This part passes a finger's press through the roof of a toy aircraft to a switch on the board below.

Datum: the switch's axis at the board's top face, z up.

1. The switch's stem is 3.5 in diameter and ends at z 12.0. It moves by 0.25 at 1.6 N and returns by itself.
2. The roof has a bore of 9.0 in diameter, and its outside is at z 13.3 on the axis. The outside slopes, from z 13.7 at the bore's front edge to z 12.9 at its rear edge.
3. Round the bore, a boss inside the roof ends at z 11.2. It is 10.8 in diameter, and its mouth is opened to 9.8.
4. The roof is fitted last, from above. Until then the part must stand upright on the stem unaided.
5. It must not fall out when the aircraft is turned over, and must be easy to find by touch.
6. The switch's body fills the space up to z 3.5.

The yearly need is 100,000.

The part has to stand on a thin stem, reach through the roof and stay captive. One turned shape in moulded ABS does all three.

A socket 3.2 mm deep goes over the stem with 0.03 mm of play a side, so the button stays upright while the roof comes down. A chamfer at its mouth finds the stem.

The cap is 8.6 mm in diameter, which leaves 0.2 mm all round in the bore. On the axis it stands 0.5 mm above the sloping roof, at the bore's front edge 0.1 mm and at the rear edge 0.9 mm, and its top is dished by 0.2 mm so that a finger finds it.

A flange 10.4 mm across lies under the boss and is wider than its 9.8 mm mouth, so the button can't come out. The flange's top is 0.35 mm below the boss. The roof therefore never presses the switch, and the 0.25 mm of travel is downward and free.

The part in build123d (millimetres):

```python
"""Button. The origin is on the switch's axis, 34.3 below the board's top face."""

from functools import cache
from build123d import *

BUTTON_D = 8.6
BUTTON_TOP_Z = 48.1
BUTTON_SEAT_Z = 45.5
BUTTON_PLAY = 0.35
BOARD_Z = 33.5
BOARD_T = 0.8
SWITCH_H = 12
SWITCH_D = 3.5


def turned(profile, at=(0, 0)):
    """An (r, z) outline revolved about an upright axis."""
    return Pos(at[0], at[1]) * Solid.revolve(Face(Wire.make_polygon([(r, 0, z) for r, z in profile])), 360, Axis.Z)


@cache
def make_button():
    """Its socket goes over the switch's plunger, which holds it upright until the shell is on."""
    r, socket, foot = BUTTON_D / 2, SWITCH_D / 2 + 0.03, BOARD_Z + BOARD_T + SWITCH_H + 0.02
    flange, mouth = BUTTON_SEAT_Z - BUTTON_PLAY, foot - 3.2
    with BuildPart() as button:
        add(turned([(0, BUTTON_TOP_Z - 0.2), (r - 1.4, BUTTON_TOP_Z - 0.15), (r - 1, BUTTON_TOP_Z), (r - 0.35, BUTTON_TOP_Z), (r - 0.05, BUTTON_TOP_Z - 0.35), (r, flange), (r + 0.9, flange), (r + 0.92, flange - 0.9),
                    (socket + 1.05, flange - 0.9), (socket + 1, mouth), (socket + 0.33, mouth), (socket + 0.03, mouth + 0.3), (socket, foot), (0, foot)]))
    return button.part


result = make_button()
```
